Pallets of dies, 2,000 kg at most, ride on a cart's flat steel platform. A loose timber, 100 mm high and as long as the platform is wide, chocks the pallet at each end. A post in each corner has to hold the timber when the cart brakes.

- The platform's top is a 6 mm plate over a 70 mm wide edge tube; the post may be welded to it, flush with both outer edges.
- At least 940 mm must remain between posts across the 1,040 mm platform.
- Braking reaches 1.3 m/s², so two posts together hold 2.6 kN.
- Timbers vary by a few millimetres in thickness. Each post needs an adjustable contact, facing along the platform, 68 mm above it.
- Forklift tines and dies will hit the posts.
- Quantity 160 a year.

The space across allows 50 mm for each post, so I use 50 mm square bar. It is solid: the braking load of 1.3 kN at 68 mm gives only 4 MPa, but a thin tube would dent when a die swings into it, and a solid bar can also be tapped anywhere.

The contact is an M8 screw with a lock nut, in the face that looks along the platform, 68 mm up. The thread is 14 mm deep, in a hole 18 mm deep. An M8 x 20 screw set 10 mm out leaves 10 mm in the thread; it can go in about 3 mm further until the nut is tight under its head, or out by a few turns.

A height of 90 mm leaves 18 mm of steel above the screw's thread. S235 welds well to the plate. At 160 a year, sawing, drilling and tapping are all it needs.

CAD program (FreeCAD, mm):

```python
"""Corner post."""

import FreeCAD as App
import Part
from FreeCAD import Vector

JOIST = 50
CORNER_POST_H = 90
CORNER_SCREW_Z = 68
CORNER_THREAD, CORNER_CORE = 14, (6.8, 18)

post = Part.makeBox(JOIST, JOIST, CORNER_POST_H, Vector(-JOIST / 2, -JOIST / 2, 0))
screw = Vector(0, -JOIST / 2, CORNER_SCREW_Z)
post = post.cut(Part.makeCylinder(8 / 2, CORNER_THREAD, screw, Vector(0, 1, 0)))
post = post.cut(Part.makeCylinder(CORNER_CORE[0] / 2, CORNER_CORE[1], screw, Vector(0, 1, 0)))

result = post.removeSplitter()
Part.show(result)
```
